A gauge block bolts to the side of a vacuum chamber, and this flange receives it. Zero is the block's sealing seat; distances run towards the chamber along a horizontal axis.

The seat is flat and smooth between 40 and 54 mm diameter. It lies at the bottom of a 54 mm recess, 11 mm deep. The block has no groove and no ring. Six M4 screws pass through it on a 62 mm circle, with heads on the block's side, each pulling up to 1.5 kN.

The chamber's tube, 48.3 mm outside and 41.9 mm inside, ends squarely at 16.5 mm and is welded from inside the bore. The hood begins at 47 mm. A cable tray limits you to 42 mm from the axis.

The port is opened often, without grease, and baked at 150 °C. We build 30 a year.

Only a spigot reaches the seat. It is 53 mm wide and stands 12.5 mm out of a 69 × 6 mm rim, so its end meets the seat while the rim stays 1.5 mm short of the block. The metal stop is then at the seal itself.

The screws therefore pull on an unsupported rim: 6 × 1,500 N × 4.5 mm / (π × 53 mm) × 6 / 6² = 40.5 MPa, safe in 304L. The tube's socket is only 2 mm deep, which leaves the rim's root solid. Nuts sit behind the six 4.5 mm holes.

The spigot's end has a dovetail groove on 45.5 mm, 1.9 mm deep, for a 43 × 2.5 mm FKM ring. Squeeze is 24 %, and the narrow mouth holds the ring on a vertical face.

The piece is turned from bar and drilled; face and groove are turned after welding. The 38 mm bore widens in a cone to the tube's bore, for the torch.

The part in build123d (millimetres):

```python
"""Left flange. z = 0 is the rim's back, on the chamber's side; z runs towards the block, whose seat (the brief's zero) is at z = 18.5."""

from math import radians, tan
from build123d import *

EDGE = 0.4  # chamfer on the rims, and lead-in of the weld sockets
BREAK = 0.25  # chamfer on bolt holes
PLAY = 0.4  # on the diameter of each weld socket: takes tube 0.5% over size (ISO 1127 D4)
DOVETAIL, DOVETAIL_R = 60, 0.15  # flanks and corners of the grooves that keep their ring
CROSS_D = 48.3
CROSS_WALL = 3.2  # wall of the chamber's tube
THROAT = 4  # a cone of 1 in 4 on the radius opens the flange to its tube's bore, for the torch
PORT_HOLE_D = 4.5
SIDE_CIRCLE, SIDE_HOLES = 62, 6
LEFT_D, LEFT_RIM, LEFT_T, SPIGOT_D = 69, 6, 18.5, 53
LEFT_BORE, LEFT_SOCKET = 38, 2  # the shallow socket leaves the rim's root solid for the screws' pull
LEFT_RING, LEFT_CORD = 43, 2.5  # bore and cord of the FKM O-ring
LEFT_GROOVE = (LEFT_RING + LEFT_CORD, 2.1, 1.9)  # mean diameter, mouth, depth: 24% squeeze, 81% fill
UP = (Align.CENTER, Align.CENTER, Align.MIN)


def rims(part, d):
    """The circular edges of diameter d, lowest first."""
    return part.edges().filter_by(GeomType.CIRCLE).filter_by(lambda e: abs(2 * e.radius - d) < 0.01).sort_by(Axis.Z)


def weld_socket(tube_d, wall, depth, bore):
    """What a port flange loses from its back: the tube's socket, its lead-in, and the throat beyond it."""
    r, inner = (tube_d + PLAY) / 2, tube_d / 2 - wall
    with BuildPart() as socket:
        Cylinder(r, depth, align=UP)
        Cone(r + EDGE, r, EDGE, align=UP)
        with Locations((0, 0, depth)):
            Cone(inner, bore / 2, THROAT * (inner - bore / 2), align=UP)
    return socket.part


def dovetail(d, mouth, depth):
    """What a face at z = 0 loses for a groove whose mouth is narrower than its O-ring."""
    floor = mouth + 2 * depth / tan(radians(DOVETAIL))
    with BuildPart() as groove:
        with BuildSketch(Plane.XZ) as section:
            with Locations((d / 2, 0)):
                Trapezoid(floor, depth, DOVETAIL, align=(Align.CENTER, Align.MAX))
                Rectangle(floor, depth, align=(Align.CENTER, Align.MIN))
            fillet(section.vertices(), DOVETAIL_R)
        revolve(axis=Axis.Z)
    return groove.part


with BuildPart() as flange:
    Cylinder(LEFT_D / 2, LEFT_RIM, align=UP)
    Cylinder(SPIGOT_D / 2, LEFT_T, align=UP)
    with Locations((0, 0, LEFT_T)):
        Hole(LEFT_BORE / 2)
        add(dovetail(*LEFT_GROOVE), mode=Mode.SUBTRACT)
    add(weld_socket(CROSS_D, CROSS_WALL, LEFT_SOCKET, LEFT_BORE), mode=Mode.SUBTRACT)
    with Locations(-Plane.XY), PolarLocations(SIDE_CIRCLE / 2, SIDE_HOLES):
        CounterSinkHole(PORT_HOLE_D / 2, PORT_HOLE_D / 2 + BREAK, counter_sink_angle=90)
    chamfer([*rims(flange, LEFT_D), rims(flange, SPIGOT_D)[-1]], EDGE)

result = flange.part
```
